A split coupling on a vertical valve stem needs something to keep its two halves shut. Measure heights from the coupling's lower end.

The closed halves are 27.9 mm across and reach from 0 to 20 mm. Above them the drive tube continues at 23.9 mm diameter up to 52 mm, where it starts to widen. Your part is threaded on from the tube's lower end before the stem is fitted. To open the coupling, the fitter pushes it up the tube until the halves are free, and it may not come off or need a special tool.

In service it moves with the stem, about 20 strokes a day, in an open frame that gets hosed down. The halves carry the stem's pull themselves; you stop them tipping outward. It must not creep up by itself.

The room above the halves settles the length. The sleeve is 31 mm long, so after rising 20.5 mm, enough to bare the 20 mm halves, its top is at 51.5 mm, just below the widening tube.

It is turned from 304 stainless, which stands the hosing. The lower bore is 28 mm for 20 mm and closes round the halves with 0.1 mm of play. Above that it narrows to 24 mm, which slides on the tube and forms a shoulder that rests on the halves, so the sleeve cannot drop past them.

The outside is 34 mm. That leaves a 3 mm wall round the halves and 5 mm round the tube, where an M5 set screw goes in at 25.5 mm height and bears on the tube. One hex key releases it. The edges at the mouth are chamfered to slip over the halves.

The model, in OpenSCAD:

```openscad
// Coupling sleeve.

$fn = 96;

EDGE = 0.5;
STEM_D = 24;
HALF_D = 28;
HALF_L = 20;
COUPLING_D = 34;
COUPLING_H = 31;
SET_SCREW_D = 5;
SET_SCREW_Z = 25.5;

outline = [
    [HALF_D / 2, EDGE],
    [HALF_D / 2 + EDGE, 0],
    [COUPLING_D / 2 - EDGE, 0],
    [COUPLING_D / 2, EDGE],
    [COUPLING_D / 2, COUPLING_H - EDGE],
    [COUPLING_D / 2 - EDGE, COUPLING_H],
    [STEM_D / 2, COUPLING_H],
    [STEM_D / 2, HALF_L],
    [HALF_D / 2, HALF_L],
];

module set_screw() {
    translate([0, 0, SET_SCREW_Z])
        rotate([90, 0, 0])
            cylinder(d = SET_SCREW_D, h = COUPLING_D);
}

module sleeve() {
    difference() {
        rotate_extrude()
            polygon(outline);
        set_screw();
    }
}

sleeve();
```
